Cross member at the top rear of a wafer-frame carrier. Measure from its outer rear face (y = 0, positive inward), its underside (z = 0) and its middle (x = 0).

- It rests on ledges between two walls 382 mm apart and 3.5 mm thick. M3 x 10 screws come through them at y = 4, z = 4.
- The cover is 2 mm thick with its underside at z = 6.5. Its edge runs 5.15 mm from the outer face and must be held down. A tongue 24 mm wide reaches 0.15 mm from that face and has screw holes at x = ±7.5, y = 6, for M3 x 8.
- A 4 mm rear frame lies against the outer face, with holes for M3 x 8 screws at x = ±29 and ±170, z = 4. Frames thrown backward load it with 165 N in all.
- Another carrier may stand on top, at z = 10. Its rails rest on the last 6.5 mm at each end; over the middle it leaves room for the tongue's screw heads, which reach z = 10.15.
- Yearly need: 1,500.

The carrier above sets the height at 10 mm, so a 10 x 10 mm bar of 6061-T6 fits, 382 mm long, milled and anodised.

A groove 5 mm deep and 2.25 mm high in the inner face takes the cover's edge with 0.25 mm of play. At the middle I cut the bar down to z = 6.5 over 32 mm, so the cover's tongue lies flat and has 4 mm free on each side. The 6.5 mm left below gives the two M3 x 8 screws 6 mm of thread, twice their diameter.

The rear frame's four threads are 6 mm deep, which takes the 4 mm that an M3 x 8 screw has left. Their ends pass under the groove with 1 mm of metal between, so they could not sit much higher. The end threads are 7.5 mm deep for screws that reach 6.5 mm.

CAD program (CadQuery, mm):

```python
"""Rear bar."""

import cadquery as cq

WIDTH = 389
REAR = 190
HALF = WIDTH / 2
WALL = 3.5
LEDGE_TOP = 172
INNER = HALF - WALL
GROOVE_PLAY = 0.25  # for rolled plate; it lies above the cover's edge
TOP_Z = 178.5
TOP_T = 2
BAR, BAR_EDGE = 10, 0.5
BAR_GROOVE = 5  # takes the top plate's edge
BAR_SCREW_IN, BAR_SCREW_Z, BAR_TAP = 4, 176, 7.5
TONGUE_GAP = 32
TONGUE_SCREWS = [(s * 7.5, REAR - 6) for s in (-1, 1)]
UPRIGHT_X = 29
FRAME_SCREW_XS, FRAME_TAP = (-170, -UPRIGHT_X, UPRIGHT_X, 170), 6


def make_front_bar():
    """The outer face is y = 0, the underside z = 0."""
    groove_z = TOP_Z - LEDGE_TOP
    groove = cq.Workplane("XY", origin=(0, BAR - BAR_GROOVE, groove_z)).box(
        2 * INNER, BAR_GROOVE, TOP_T + GROOVE_PLAY, centered=(True, False, False)
    )
    bar = (
        cq.Workplane("XY")
        .box(2 * INNER, BAR, BAR, centered=(True, False, False))
        .edges("|X and <Y and >Z")
        .chamfer(BAR_EDGE)
        .cut(groove)
    )
    for s, end in ((-1, "<X"), (1, ">X")):
        bar = (
            bar.faces(end)
            .workplane(origin=(s * INNER, BAR_SCREW_IN, BAR_SCREW_Z - LEDGE_TOP))
            .hole(3, BAR_TAP)
        )
    return bar


tongue_gap = cq.Workplane("XY", origin=(0, 0, TOP_Z - LEDGE_TOP)).box(
    TONGUE_GAP, BAR, BAR - (TOP_Z - LEDGE_TOP), centered=(True, False, False)
)

result = (
    make_front_bar()
    .copyWorkplane(cq.Workplane("XZ"))
    .pushPoints([(x, BAR_SCREW_Z - LEDGE_TOP) for x in FRAME_SCREW_XS])
    .hole(3, FRAME_TAP)
    .cut(tongue_gap)
    .copyWorkplane(cq.Workplane("XY", origin=(0, 0, BAR)))
    .pushPoints([(x, REAR - y) for x, y in TONGUE_SCREWS])
    .hole(3)
)
```
